A satellite antenna hangs under the 8 mm aluminium deck of a vehicle that cars may drive over. Above it the deck has a round hole, 90 mm across. Fill that hole with something that radio waves pass and a tyre doesn't crush.

The antenna's top is level with the deck's underside, and nothing may press on its middle. It has an M8 thread there, 14 mm deep, and its rim reaches 6 mm beyond the hole, under the deck. It has no other fixing, so your piece must hold it up. The tyre presses with 0.5 MPa over a patch larger than the hole. The cover may stand 10 mm above the deck, with no sharp step. Full sun and rain. 40 a year, two per vehicle.

A thin shell would be kinder to the signal but would cave in, so this is a solid plug, turned from white, UV-stabilised acetal. Metal is out because of the antenna, and a mould isn't worth it for 40.

A 108 mm flange, 6 mm thick, rests on the deck. Below it an 89.4 mm spigot enters the hole for 7 mm and takes side loads. One M8 countersunk screw through the middle draws the antenna's rim up against the deck and the flange down on it.

Over the hole the plug is 13 mm thick. Under 0.5 MPa it bends to about 8 MPa, or twice that at the screw hole, against some 65 for acetal. It sags about 0.2 mm. The spigot ends 1 mm above the antenna, so it stays clear as long as the screw is tightened lightly. The screw bends the plug too, by about 0.17 mm per kN. Tighten it to 2 N m, with medium threadlocker to keep it there: that gives some 1.2 kN and 0.2 mm. The 25 N m usual for an M8 would close the gap and press on the antenna's middle.

The flange's edge is 2 mm high and then slopes, so a tyre rolls over it.

CAD program (OpenSCAD, mm):

```openscad
// Radome. A solid plug that bears a tyre over a positioning antenna; its screw draws the antenna up against the deck.

$fn = 180;

DISC_D = 108;
DISC_H = 6;
DISC_HOLE = 90;
DISC_SPIGOT = 7;
THREAD = 8;
CLEAR = 9;
SUNK_HEAD = 2.24;  // ISO 10642, times the thread
LEAD_IN = 0.5;
eps = 0.01;

spigot = DISC_HOLE / 2 - 0.3;

// Countersunk hole for an ISO 10642 screw, from the top face at z.
module sunk(z, depth) {
    sink = SUNK_HEAD * THREAD;
    sink_depth = (sink - CLEAR) / 2;

    translate([0, 0, z - depth - eps])
        cylinder(d = CLEAR, h = depth + 2 * eps);
    translate([0, 0, z - sink_depth])
        cylinder(r1 = CLEAR / 2, r2 = sink / 2 + eps, h = sink_depth + eps);
}

module radome() {
    difference() {
        rotate_extrude()
            polygon([
                [0, -DISC_SPIGOT],
                [spigot - LEAD_IN, -DISC_SPIGOT],
                [spigot, LEAD_IN - DISC_SPIGOT],
                [spigot, 0],
                [DISC_D / 2, 0],
                [DISC_D / 2, 2],
                [DISC_D / 2 - 6, DISC_H],
                [0, DISC_H]
            ]);
        sunk(DISC_H, DISC_H + DISC_SPIGOT);
    }
}

radome();
```
